Job: carry the wrist's pitch drive torque, 7 Nm at peak, from the drive's output to the yoke in front of it. The joint swings 90 degrees each way, in a dry room.

Measure from the pitch axis at the output's face, with x back, z up and y outward. The output is 35 mm across. It has six M3 threads, 6.5 deep, on a 27 mm circle, the first on x, and two 4 mm pins, 2.5 high, at (10, −5.75) and (−10, 5.75).

The yoke's flat back lies at x −30.5. It is 7 mm thick, with four clearance holes for M3 x 12 screws from the front, at y 9 and z ±4.5 and ±13.5. The forearm's housing swings past at y 4, out to 29 mm radius, with a 40 mm hole round the output. There are 240 to make each year.

The yoke's screws come from the front, so their threads have to lie in this piece's front edge. That sets the thickness: 8 mm leaves 2.5 mm of metal on either side of an M3 thread. The threads are 6 mm deep for the 5 mm that comes through the yoke. If the joint tips about its lower edge, 7 Nm pulls the top screw with about 135 N, which is little for an M3.

The plate starts at y 5, 1 mm clear of the housing. A 35 mm hub reaches 5 mm back through the housing's hole to the output. Six M3 screws clamp it there, with 7 mm under their heads, and the pins back them up.

The head's radius is 18.5 mm, which leaves 2 mm of wall outside the screws' counterbores. From there the edges run straight to the front.

It is milled from 6061-T6: hub side, outer face, then the edge threads.

The part in CadQuery (millimetres):

```python
"""Wrist drive cheek.

The origin is on the pitch axis in the arm's middle plane, so the output's face, the brief's y 0, lies at y 29 here.
"""

import cadquery as cq

PITCH = {2: 0.4, 3: 0.5, 4: 0.7, 5: 0.8, 6: 1}
CORE = {2: 1.6, 2.2: 1.75, 3: 2.5, 4: 3.3, 5: 4.2}
CLEAR = {2: 2.4, 2.2: 2.6, 3: 3.4, 4: 4.5, 5: 5.5, 6: 6.6}
COUNTERBORE = {2: 4.3, 2.2: 4.6, 3: 6, 4: 7.4, 5: 10}
LEAD_IN = 0.4
OUTPUT_D = 35
OUTPUT_PROUD = 2
OUTPUT_PCD = 27
PIN_PCD = 23
PIN_H = 2.5
PIN_HOLE = 4.1
HUB_BORE = 16
OUTPUT_GRIP = 7
CHEEK_IN, CHEEK_OUT = 34, 42
PLATE_IN = 27
WRIST_DRIVE_R, CHEEK_FRONT, CHEEK_SCREWS = 18.5, 30.5, (-13.5, -4.5, 4.5, 13.5)


def across(y):
    """The frame at y of an actuator that lies across the arm, output to the far side."""
    return cq.Workplane(cq.Plane(origin=(0, y, 0), xDir=(1, 0, 0), normal=(0, 1, 0)))


def tap(body, workplane, spots, size, depth):
    """A blind thread; its core hole runs three pitches further."""
    return (
        body.copyWorkplane(workplane)
        .pushPoints(spots)
        .circle(CORE[size] / 2)
        .cutBlind(depth + 3 * PITCH[size])
        .copyWorkplane(workplane)
        .pushPoints(spots)
        .circle(size / 2)
        .cutBlind(depth)
    )


def output_seat(body, face, back, grip=OUTPUT_GRIP):
    """Six screws and two pins of an actuator's output, in a hub from face to back along the frame's z."""
    return (
        body.copyWorkplane(across(back))
        .polarArray(OUTPUT_PCD / 2, 0, 360, 6)
        .cboreHole(CLEAR[3], COUNTERBORE[3], back - face - grip)
        .copyWorkplane(across(face))
        .polarArray(PIN_PCD / 2, 30, 360, 2)
        .circle(PIN_HOLE / 2)
        .cutBlind(PIN_H + 0.5)
        .copyWorkplane(across(face))
        .circle(HUB_BORE / 2)
        .cutBlind(back - face)
    )


def drive_hub():
    return (
        cq.Workplane("XZ", origin=(0, CHEEK_IN, 0))
        .circle(OUTPUT_D / 2)
        .extrude(CHEEK_IN - PLATE_IN - OUTPUT_PROUD)
        .faces("<Y")
        .edges()
        .chamfer(LEAD_IN)
    )


def make_wrist_drive_cheek():
    cheek = (
        cq.Workplane("XZ", origin=(0, CHEEK_IN, 0))
        .moveTo(0, WRIST_DRIVE_R)
        .lineTo(-CHEEK_FRONT, WRIST_DRIVE_R)
        .lineTo(-CHEEK_FRONT, -WRIST_DRIVE_R)
        .lineTo(0, -WRIST_DRIVE_R)
        .threePointArc((WRIST_DRIVE_R, 0), (0, WRIST_DRIVE_R))
        .close()
        .extrude(CHEEK_IN - CHEEK_OUT)
        .union(drive_hub())
    )
    cheek = output_seat(cheek, PLATE_IN + OUTPUT_PROUD, CHEEK_OUT)
    front = cq.Workplane("YZ", origin=(-CHEEK_FRONT, (CHEEK_IN + CHEEK_OUT) / 2, 0))
    return tap(cheek, front, [(0, z) for z in CHEEK_SCREWS], 3, 6)


result = make_wrist_drive_cheek()
```
